Ground crews move a parked 560 kg aircraft on four wheels, each on a 52 mm axle that is pushed in across the landing skid and must then be gripped without play. The holder for that axle stands on a level seat, 68 mm along the skid and 61 mm across with its two long edges rounded, and the axle's centre is 56 mm above it. Two M8 screws rise through the 3 mm seat, 14 mm either side of the centre along the skid, and enter by 13 mm. Each rear wheel carries about 1,800 N, each front one about 900 N. The grip is worked with a hex key from above, on the side toward the skid's tip. It stays on the aircraft in all weather, and 200 are made a year.

The axle must slide in freely and then be held fast, so I make a split clamp in one piece. It is milled from a block of 6061-T6, with the slit cut last so that the bore is machined while the ring is still closed.

The ring is 74 mm outside a 52.15 mm bore, an 11 mm wall, and 68 mm wide to give the axle a long seat. Chamfers of 1 mm lead the axle in. A bore of the axle's own 52 mm would leave it no play to slide in, so this one is held between 52.1 and 52.2 mm. To take up 0.2 mm, the slit closes by about 0.6 mm at the bore, and it has 2 mm. The bore is masked when the ring is painted, as a coat of 0.06 mm a side would use up 0.12 mm of the play. A 56 mm wide foot joins it to the seat. The M8 threads have over 30 mm of metal under the bore, so the drill stops about 12 mm short of it.

A 26 mm thick ear points toward the skid's tip, 30° downward, and clears the seat by over 10 mm. A 2 mm slit divides it into two 12 mm jaws. An M6 screw 52 mm from the bore's centre passes freely through the upper jaw and is threaded into the lower, so no nut is needed.

The model, in FreeCAD:

```python
"""Eye ring. About its bore, which runs along z; y is up, and the ear points toward +x, the skid's tip. It overhangs the seat by 3.5 mm on both sides."""

import math
import FreeCAD as App
import Part
from FreeCAD import Vector

EYE_D = 74
EYE_BORE = 52.15  # 52.1 to 52.2, free of paint: the 52 mm axle slides in, and the slit takes up the play
EYE_W = 68
EYE_BASE = (56, 56)
EAR_ANGLE, EAR_L, EAR_T, EAR_SLIT, EAR_SCREW = -30, 68, 26, 2, 52  # the slit ear clamps the axle of a ground-handling wheel
EYE_STUD = 14
PITCH = {3: 0.5, 4: 0.7, 5: 0.8, 6: 1, 8: 1.25, 10: 1.5, 12: 1.75, 16: 2}
Y = Vector(0, 1, 0)
FAR = 3000
SIDES = (-1, 1)  # left, right


def drill(shape, bores):
    """Plain and tapped holes; the tap drill runs three pitches past the thread."""
    for at, along, d, depth, tapped in bores:
        shape = shape.cut(Part.makeCylinder(d / 2, depth, at, along))
        if tapped:
            shape = shape.cut(Part.makeCylinder((d - PITCH[d]) / 2, depth + 3 * PITCH[d], at, along))
    return shape


def block(x0, x1, y0, y1, z0, z1):
    return Part.makeBox(x1 - x0, y1 - y0, z1 - z0, Vector(x0, y0, z0))


def disc(d, z0, z1):
    """A cylinder about z, with its seam toward the ear."""
    return Part.makeCylinder(d / 2, z1 - z0, Vector(0, 0, z0)).transformed(EAR.toMatrix())


EAR = App.Placement(Vector(0, 0, 0), App.Rotation(Vector(0, 0, 1), EAR_ANGLE))
EAR_SEAT = EAR.multVec(Vector(EAR_SCREW, EAR_T / 2, 0))
EAR_DOWN = EAR.Rotation.multVec(-Y)
EYE_HOLES = [
    (EAR_SEAT, EAR_DOWN, 6.6, EAR_T / 2, False),
    (EAR_SEAT, EAR_DOWN, 6, EAR_T + 6, True),
    *((Vector(s * EYE_STUD, -EYE_BASE[1], 0), Y, 8, 16, True) for s in SIDES),
]


def eye_body():
    ear = block(0, EAR_L, -EAR_T / 2, EAR_T / 2, -EYE_W / 2, EYE_W / 2)
    tip = [e for e in ear.Edges if e.BoundBox.ZLength > EYE_W / 2 and e.CenterOfMass.x > EAR_L / 2]
    ear = ear.makeFillet(9, tip).transformed(EAR.toMatrix())
    base = block(-EYE_BASE[0] / 2, EYE_BASE[0] / 2, -EYE_BASE[1], 0, -EYE_W / 2, EYE_W / 2)
    eye = disc(EYE_D, -EYE_W / 2, EYE_W / 2).multiFuse([ear, base]).removeSplitter()
    # the inner corners, where the ear, the eye and the base meet
    corners = [
        e for e in eye.Edges
        if e.BoundBox.ZLength > EYE_W / 2 and math.hypot(e.CenterOfMass.x, e.CenterOfMass.y) < EYE_D / 2 + 8
    ]
    return eye.makeFillet(8.5, corners)


ring = eye_body().cut(disc(EYE_BORE, -EYE_W, EYE_W))
rims = [e for e in ring.Edges if isinstance(e.Curve, Part.Circle) and abs(e.Curve.Radius - EYE_BORE / 2) < 0.01]
ring = ring.makeChamfer(1, rims)
slit = block(0, FAR, -EAR_SLIT / 2, EAR_SLIT / 2, -EYE_W, EYE_W)
ring = ring.cut(slit.transformed(EAR.toMatrix()))
ring = drill(ring, EYE_HOLES)

result = ring
Part.show(result)
```
